Sloping member in the welded side frame of a folding brake's stand. Its job is to carry the brake's front from a seat down to a post that stands further forward, so that the user has a wide stance under him.

Measured from the foot of the post's axis on the floor:
- The post is upright and 30 square outside. It ends on its axis at 195 high, cut at 10° to meet a member that leans back 20°.
- The seat is a level steel plate 80 wide. Its underside is 730 high, and it reaches from 175.5 to 245.5 behind the post's axis.

About 800 N comes down on each seat when the brake is loaded and its handles are pulled forward. Both joints are welded, and the frame is coated afterwards for outdoor use. The yearly need is 800, two to a stand.

From knee to seat the rise is 535. At 20° that makes the leg 535 / cos 20° = 569 long on its axis, and its top lands 195 behind the post, fully under the seat.

I use S235 square tube, 30 × 30 × 2, which meets the post edge to edge and welds easily. Even if the leg stood alone on its knee, 800 N × 0.195 m = 156 N m; over the tube's 1,865 mm³ that is 84 MPa.

The form comes from two saw cuts. The lower one is at 10° to a square cut, half the bend, so that both tubes show the same section at the knee. The upper one is at 20°, so that the end lies flat under the seat and can be welded all round. There are no holes.

CAD program (build123d, mm):

```python
"""Front leg, drawn along z from the knee, where its axis meets the post's; +y is its rear side."""

from math import cos, radians, sin
from build123d import *

bed_z = 820
bed_bottom = -85
leg_size, leg_wall, leg_r = 30, 2, 3
knee_z = 195
leg_lean = 20
front_seat = (70, 40, 5)
front_seat_z = bed_z + bed_bottom - front_seat[2]
front_leg_cut = ((front_seat_z - knee_z) / cos(radians(leg_lean)), -leg_lean / 2, -leg_lean)


def square_tube(length, start=0, end=0):
    """A length of the stand's tube along z; the cuts pass through its axis and lean toward +y by these angles."""
    with BuildPart() as tube:
        with BuildSketch(Plane.XY.offset(-leg_size)):
            RectangleRounded(leg_size, leg_size, leg_r)
            RectangleRounded(leg_size - 2 * leg_wall, leg_size - 2 * leg_wall, leg_r - leg_wall, mode=Mode.SUBTRACT)
        extrude(amount=length + 2 * leg_size)
        split(bisect_by=Plane((0, 0, 0), z_dir=(0, sin(radians(start)), cos(radians(start)))))
        split(bisect_by=Plane((0, 0, length), z_dir=(0, sin(radians(end)), cos(radians(end)))), keep=Keep.BOTTOM)
    return tube.part


result = square_tube(*front_leg_cut)
```
